The lineman must be able to read a switch's true position through a 25 mm window, whatever the handle is doing. Design the indicator for it. It mounts on the switch shaft, a 25 mm journal with four flats 21 mm across, and turns 70° with it in well under a second. When closed, the shaft's flats are level and upright; opening lifts the indicator past the window. Take the shaft axis and the seat on the shaft as datum. The window's centre is 118 mm from the axis, 23° above level on the left as the lineman faces it, and the back of its panel lies 60 mm outward from the seat; the window itself projects 3 mm behind that. A crank starts 2.5 mm above the seat; it and a lever beyond it sweep out to 78 mm radius. The crank's 16 mm pin, at 60 mm radius, reaches down past the seat; with the switch closed it swings up to 55° either side of level, on the far side of the axis from the window. Two signs are wanted that can't be confused, even by the colour-blind. 300 a year.

Keying the flag to the shaft makes it show the blades and not the handle. It has to slip under the crank, pass round it and end close behind the window. I fold it from 2 mm aluminium 5052-H32, which is light enough to start and stop suddenly without loading its fit.

The 40 mm wide arm runs out flat below the crank, on the side away from its pin, steps outward with its inner face at 80 mm radius, and ends in a face 55 mm above the seat. That leaves 5 mm to the panel and 2 mm to the window.

The signs are cut through the face at 118 mm radius, 70° apart, so each comes to the window at its own end of the swing. A bar of 12 x 4 mm means closed and a 12 mm round means open, so shape tells them apart. The hub's square is set 12° off the arm to suit. It is painted yellow, with the hub masked.

The part in CadQuery (millimetres):

```python
"""Right flag. Keyed on the switch shaft, so it shows where the blades are, whatever the handle does: a bar when closed, a round when open.

z = 0 is the seat on the shaft, and z runs outward. The arm is drawn upright, along y; in the closed switch it points 12 degrees below level."""

from math import cos, radians, sin
import cadquery as cq

BEND = 3  # inside radius
PIN_PLAY = 0.2
JOURNAL_D = 25
SHAFT_SWING = 70
DEAD_CENTRE = -35
CRANK_SWING = 180
CRANK_AT = DEAD_CENTRE + CRANK_SWING / 2
CHARGE = CRANK_SWING - SHAFT_SWING  # the crank turns this far before it takes the shaft along
DISC_AT = CRANK_AT - CHARGE / 2
DISC_X = 777
DISC_T = 8
FLAG_X, FLAG_T, FLAG_ARM_W, FLAG_KNEE, FLAG_TIP, FLAG_W = 840, 2, 40, 81, 114, 164
SIGN_R = 118
SIGN_D = 12
FLAG_WINDOW_AT = 157
FLAG_AT = FLAG_WINDOW_AT + SHAFT_SWING / 2


def polar(radius, angle, centre=(0, 0)):
    return centre[0] + radius * cos(radians(angle)), centre[1] + radius * sin(radians(angle))


DISC_FLATS = 21

foot, face = FLAG_T / 2, FLAG_X - DISC_X - DISC_T
closed, opened = (polar(SIGN_R, 90 + way * SHAFT_SWING / 2) for way in (-1, 1))
outer = BEND + FLAG_T

# The folded arm, drawn in (y, z)
arm = (
    cq.Workplane("YZ")
    .moveTo(0, 0)
    .lineTo(FLAG_KNEE + foot - outer, 0)
    .tangentArcPoint((outer, outer))
    .lineTo(FLAG_KNEE + foot, face - outer)
    .tangentArcPoint((BEND, BEND))
    .lineTo(FLAG_TIP, face - FLAG_T)
    .lineTo(FLAG_TIP, face)
    .lineTo(FLAG_KNEE - foot + outer, face)
    .tangentArcPoint((-outer, -outer))
    .lineTo(FLAG_KNEE - foot, outer)
    .tangentArcPoint((-BEND, -BEND))
    .lineTo(0, FLAG_T)
    .close()
    .extrude(FLAG_ARM_W / 2, both=True)
)
hub = cq.Workplane("XY").circle(FLAG_ARM_W / 2).extrude(FLAG_T)

plate_start = FLAG_KNEE + BEND + FLAG_T
plate = (
    cq.Workplane("XY", origin=(0, (plate_start + FLAG_TIP) / 2, face - FLAG_T))
    .rect(FLAG_W, FLAG_TIP - plate_start)
    .extrude(FLAG_T)
    .edges("|Z")
    .fillet(5)
)

# The shaft's keyed journal
journal = (
    cq.Workplane("XY")
    .circle((JOURNAL_D + PIN_PLAY) / 2)
    .extrude(FLAG_T)
    .intersect(cq.Workplane("XY").rect(DISC_FLATS + PIN_PLAY, DISC_FLATS + PIN_PLAY).extrude(FLAG_T))
    .rotate((0, 0, 0), (0, 0, 1), DISC_AT - FLAG_AT + 90)
)

# The signs: a bar when closed, a round when open
bar = (
    cq.Workplane("XY")
    .rect(SIGN_D, SIGN_D / 3)
    .extrude(FLAG_T)
    .edges("|Z")
    .fillet(1)
    .rotate((0, 0, 0), (0, 0, 1), -FLAG_AT)
    .translate((*closed, face - FLAG_T))
)
dot = cq.Workplane("XY", origin=(*opened, face - FLAG_T)).circle(SIGN_D / 2).extrude(FLAG_T)

result = arm.union(hub).union(plate).cut(journal).cut(bar).cut(dot)
```
